Background: a ball screw's free end needs radial support, while heat may lengthen the screw by some 0.2 mm. The part closes the far end of a linear axis. Datum: the base's end face and the screw's axis.

- Bearing: 26 mm outside, 8 wide, starting at the end face and fixed on the screw, whose tip reaches 11 mm.
- Base: 85 mm wide; 4 mm pins at ±32.5, 16.5 below, standing out 4 mm; M3 threads at ±39, 7 and 26 below.
- Two end buffers with 6 mm M3 studs at ±19, level with the axis, facing the carriage; together they take 350 N.
- Sensor nuts, M3 square, must enter the base's side slots from outside: opening 3.4, inside 6.4 high and 3 deep behind a 1.5 mm lip, 16.5 below.
- Optional cover: two M4, 74 apart, 29 above.
- Nothing beyond 15 mm from the end face, or touching the bed 30.5 below.
- Indoors; 500 a year.

Since the bearing is fixed on the screw, its outer ring must be free to slide. The seat is a plain 26 mm bore right through, with no shoulder. A thickness of 12 mm covers the 8 mm bearing and the screw's tip at 11 mm.

The plate is milled from 6061-T6 and anodised. Bearing seat, pin seats and base face are cut in one set-up, which puts the bore where the pins say. One pin has a round hole and the other a 5 mm slot, so their spacing cannot bind.

A notch through each side continues the sensor slot. Its round ends centre a square nut and lead it in clear of the slot's floor.

The M3 heads lie 3.3 mm deep, so nothing stands out. At 39 mm from the centre these counterbores would leave thin rims at the edge, so they are cut open to it. The buffer threads are 7.5 mm deep for the 6 mm studs. The foot ends 1.5 mm above the bed.

CAD program (CadQuery, mm):

```python
"""End plate. x runs outward from the base's end face and z up from the bed, so the screw's axis lies at z = 30.5."""

import cadquery as cq


def both_sides(across, high):
    return [(-across / 2, high), (across / 2, high)]


def four_holes(first, second, centre=(0, 0)):
    return [(centre[0] + a * first / 2, centre[1] + b * second / 2) for a, b in ((-1, -1), (1, -1), (1, 1), (-1, 1))]


PITCH = {1.4: 0.3, 3: 0.5, 4: 0.7, 5: 0.8, 6: 1, 10: 1}
CLEARANCE = {3: 3.4, 4: 4.5}
RUN_OUT = 3  # pitches drilled beyond a blind thread
LEAD_IN = 0.5  # chamfer on seats and spigots
DOWEL_OUT = 4
DOWEL_FIT, DOWEL_SLOT_L = 4.02, 5  # each plate has a hole for the base's near dowel and a slot for its far one
DOWEL_SLIP_DEEP = DOWEL_OUT + 0.3
DOWEL_DRILL, DOWEL_RUN_OUT = 3.8, 1
WIDTH = 85
MOTOR_FLANGE, MOTOR_GAP = 60, 0.5  # the servo clears a flat bed under the base
AXIS_Z = MOTOR_FLANGE / 2 + MOTOR_GAP
RAIL_SPAN = 65
SIDE_SLOT_Z, SIDE_SLOT_OPEN = 14, 3.4
SIDE_SLOT_LIP = 1.5
SIDE_SLOT_T = 3
CORNER_HOLES = four_holes(78, 19, (0, SIDE_SLOT_Z))
BASE_DOWELS = both_sides(RAIL_SPAN, SIDE_SLOT_Z)  # in both ends; they keep the bearings in line with the rails
BEARING_D = 26
FOOT_RELIEF = 1.5  # the plate stays off the bed
PLATE_T, PLATE_H = 12, FOOT_RELIEF + 58
END_SINK_D, END_SINK, END_SINK_MOUTH = 6.5, 3.3, 4  # the end plate's counterbores open to its edges
COVER_HOLE_SPAN = 74
COVER_THREAD = 8
NOTCH_W = 6.5  # its round ends centre a square nut and lead it into the side slot, clear of the slot's floor
BUFFER_THREAD = 7.5
END_BUFFERS = both_sides(38, AXIS_Z)

hole, slot = BASE_DOWELS

# The plain plate with its cover holes
plate = (
    cq.Workplane("XY", origin=(0, 0, FOOT_RELIEF))
    .box(PLATE_T, WIDTH, PLATE_H - FOOT_RELIEF, centered=(False, True, False))
    .copyWorkplane(cq.Workplane("XY", origin=(PLATE_T / 2, 0, PLATE_H)))
    .pushPoints([(0, -COVER_HOLE_SPAN / 2), (0, COVER_HOLE_SPAN / 2)])
    .hole(4, COVER_THREAD)
    .pushPoints([(0, -COVER_HOLE_SPAN / 2), (0, COVER_HOLE_SPAN / 2)])
    .hole(4 - PITCH[4], COVER_THREAD + RUN_OUT * PITCH[4])
)

# The bearing's bore, with a lead-in at both ends
plate = (
    plate.copyWorkplane(cq.Workplane("YZ"))
    .center(0, AXIS_Z)
    .circle(BEARING_D / 2)
    .cutBlind(PLATE_T)
    .edges(cq.selectors.RadiusNthSelector(-1))
    .chamfer(LEAD_IN)
)

# Screw, dowel and buffer holes from the face that meets the base
plate = (
    plate.copyWorkplane(cq.Workplane("YZ"))
    .pushPoints(CORNER_HOLES)
    .circle(CLEARANCE[3] / 2)
    .cutBlind(PLATE_T)
    .pushPoints([hole])
    .circle(DOWEL_FIT / 2)
    .cutBlind(DOWEL_SLIP_DEEP)
    .pushPoints([hole])
    .circle(DOWEL_DRILL / 2)
    .cutBlind(DOWEL_SLIP_DEEP + DOWEL_RUN_OUT)
    .pushPoints([slot])
    .slot2D(DOWEL_SLOT_L, DOWEL_FIT)
    .cutBlind(DOWEL_SLIP_DEEP)
    .pushPoints(END_BUFFERS)
    .circle(3 / 2)
    .cutBlind(BUFFER_THREAD)
    .pushPoints(END_BUFFERS)
    .circle((3 - PITCH[3]) / 2)
    .cutBlind(BUFFER_THREAD + RUN_OUT * PITCH[3])
)

# the side slots run on through the plate
plate = (
    plate.copyWorkplane(cq.Workplane("YZ"))
    .pushPoints(both_sides(WIDTH - 2 * SIDE_SLOT_LIP - SIDE_SLOT_T, SIDE_SLOT_Z))
    .slot2D(NOTCH_W, SIDE_SLOT_T, 90)
    .cutBlind(PLATE_T)
    .pushPoints(both_sides(WIDTH, SIDE_SLOT_Z))
    .rect(2 * SIDE_SLOT_LIP + SIDE_SLOT_T, SIDE_SLOT_OPEN)
    .cutBlind(PLATE_T)
)

# the screw heads lie sunk; the thin rims beside them are cut away
lower, upper = CORNER_HOLES[1:3]
plate = (
    plate.copyWorkplane(cq.Workplane("YZ").workplane(offset=PLATE_T))
    .pushPoints(CORNER_HOLES)
    .circle(END_SINK_D / 2)
    .cutBlind(-END_SINK)
    .pushPoints(both_sides(2 * upper[0] + END_SINK_D, upper[1]))
    .rect(END_SINK_D, END_SINK_MOUTH)
    .cutBlind(-END_SINK)
    .pushPoints(
        both_sides(2 * lower[0] - END_SINK_MOUTH + END_SINK_D, lower[1] + END_SINK_MOUTH / 2 - END_SINK_D / 2)
    )
    .rect(END_SINK_D, END_SINK_D)
    .cutBlind(-END_SINK)
)

result = plate
```
